- Carries a robot's hand and its force sensor from the last wrist drive.
- Datum: the roll axis (y) where it meets the arm's middle line; the hand hangs along −z.
- Drive: output face at y −34, flange 32 mm, six M3 on 24 mm straddling the vertical, 8 mm cable tube.
- The drive's cover reaches from y −33.5 to 37.75 and, within the swing, up to 35 mm from the axis, with a 37 mm opening round the flange. The part swings round it by ±80°.
- Sensor: 50 mm across, top face at z −48, four M4 threads on a 24 mm square.
- A light rear plate, seated at y 38, has M3 screws at x ±12, z −44.
- The hand's cable comes out of the tube and must reach the hand past the sensor's front.
- Load: 7.5 kg in the hand; at most 28 N m about x or y.
- Number needed: 300 a year.

An L is the shortest way from the drive's face to the middle of the sensor: a 6 mm front plate, and an 8 mm shelf that runs under the drive to y 38. The shelf's top is at z −40, which leaves at least 5 mm to the drive's cover.

The plate has a 24 mm radius at the drive and narrows to 42 mm. Its weakest section is just above the shelf, where the cable slot takes 5 mm out of the width: 28 000 / (37 × 6² / 6) = 126 MPa, before the notch effect of the corner. 7075-T6 yields near 500.

A 36 mm boss, with a recess that centres on the flange, goes through the cover's opening with 0.5 mm round it. The plate itself passes the cover with a gap of 1 mm. The cable lies in a groove 3.5 mm deep down the front, then drops through the slot. Milling from one block keeps the sensor square to the axis.

The rear plate rises to z 24. A flat one would have only 0.25 mm to the cover, and would rub under load. At 28 N m about x, the 24 mm of front plate between flange and shelf bend by 28 000 × 24 / (71 000 × 42 × 6³ / 12) = 0.0125 rad, which moves the rear plate's top 0.65 mm; the shelf's own bending adds about 0.4 mm. A longer shelf would move the seat off the brief's y 38, so the rear plate's designer is asked to set its inner face back 1.5 mm from z −40 up, where it stands clear of the shelf. This leaves 1.75 mm to the cover, of which 0.7 mm remains under load, and 2.5 mm of the plate's 4 mm thickness, enough for a plate that carries nothing.

CAD program (CadQuery, mm):

```python
"""Wrist yoke. It is drawn from the shoulder, so that the brief's datum lies at z = -598."""

import math
import cadquery as cq

WRIST_ROLL = 598
HAND_FLANGE = 680
CLEAR = {3: 3.4, 4: 4.5}
SINK = {3: 6.1}
PILOT = 1  # the output enters the next link

# Output of the wrist's drive
TUBE = 8
OUT_D = 32
OUT_SCREWS_D = 24
OUT_M = 3
OUT_COUNT = 6

LINK_T = 8
GROOVE = (5, 3.5)
ROLL_FACE_Y = -34
WRIST_T = 6
YOKE_R = 24
YOKE_HALF = 21
YOKE_Y = (-40.5, 38)
SENSOR_H = 34
SENSOR_Z = SENSOR_H - HAND_FLANGE
HOLLOW_R = 12
TAP_DEPTH = 6

front, rear = YOKE_Y

# The hollows between the round head and the straight sides
x = YOKE_HALF + HOLLOW_R
z = math.sqrt((YOKE_R + HOLLOW_R) ** 2 - x**2)
side_z = -WRIST_ROLL - z
neck_x = x * YOKE_R / (YOKE_R + HOLLOW_R)
neck_z = -WRIST_ROLL - z * YOKE_R / (YOKE_R + HOLLOW_R)

yoke = (
    cq.Workplane("XZ", origin=(0, front, 0))
    .moveTo(-YOKE_HALF, SENSOR_Z)
    .lineTo(YOKE_HALF, SENSOR_Z)
    .lineTo(YOKE_HALF, side_z)
    .tangentArcPoint((neck_x, neck_z), relative=False)
    .threePointArc((0, YOKE_R - WRIST_ROLL), (-neck_x, neck_z))
    .tangentArcPoint((-YOKE_HALF, side_z), relative=False)
    .close()
    .extrude(-WRIST_T)
)
roll = cq.Workplane("XZ", origin=(0, front, -WRIST_ROLL))
yoke = yoke.union(roll.circle(OUT_D / 2 + 2).extrude(-(ROLL_FACE_Y + PILOT - front)))
yoke = yoke.union(
    cq.Workplane("XY", origin=(0, front, SENSOR_Z))
    .box(2 * YOKE_HALF, rear - front, LINK_T, centered=(True, False, False))
)

# H7 recess, cable hole and screw holes by which the yoke sits on the output of the drive
yoke = yoke.cut(
    cq.Workplane("XZ", origin=(0, ROLL_FACE_Y, -WRIST_ROLL)).circle(OUT_D / 2).extrude(-PILOT)
)
yoke = yoke.cut(
    cq.Workplane("XZ", origin=(0, front, -WRIST_ROLL))
    .circle(TUBE / 2 + 1.5)
    .extrude(-(ROLL_FACE_Y - front))
)
yoke = (
    yoke.copyWorkplane(cq.Workplane("XZ", origin=(0, front, -WRIST_ROLL)))
    .polarArray(OUT_SCREWS_D / 2, 0, 360, OUT_COUNT)
    .cboreHole(CLEAR[OUT_M], SINK[OUT_M], OUT_M)
)

# Cable groove and its way through the sensor plate
yoke = yoke.cut(
    cq.Workplane("XY", origin=(0, front, SENSOR_Z))
    .box(GROOVE[0], GROOVE[1], -WRIST_ROLL - SENSOR_Z, centered=(True, False, False))
)
yoke = yoke.cut(
    cq.Workplane("XY", origin=(0, front, SENSOR_Z)).slot2D(28, GROOVE[0], 90).extrude(14)
)

# Sensor screws, and tapped holes in the rear edge
yoke = yoke.cut(
    cq.Workplane("XY", origin=(0, 0, SENSOR_Z))
    .rarray(24, 24, 2, 2)
    .circle(CLEAR[4] / 2)
    .extrude(LINK_T)
)
yoke = yoke.cut(
    cq.Workplane("XZ", origin=(0, rear, SENSOR_Z + LINK_T / 2))
    .pushPoints([(12, 0), (-12, 0)])
    .circle(3 / 2)
    .extrude(TAP_DEPTH)
)

result = yoke
```
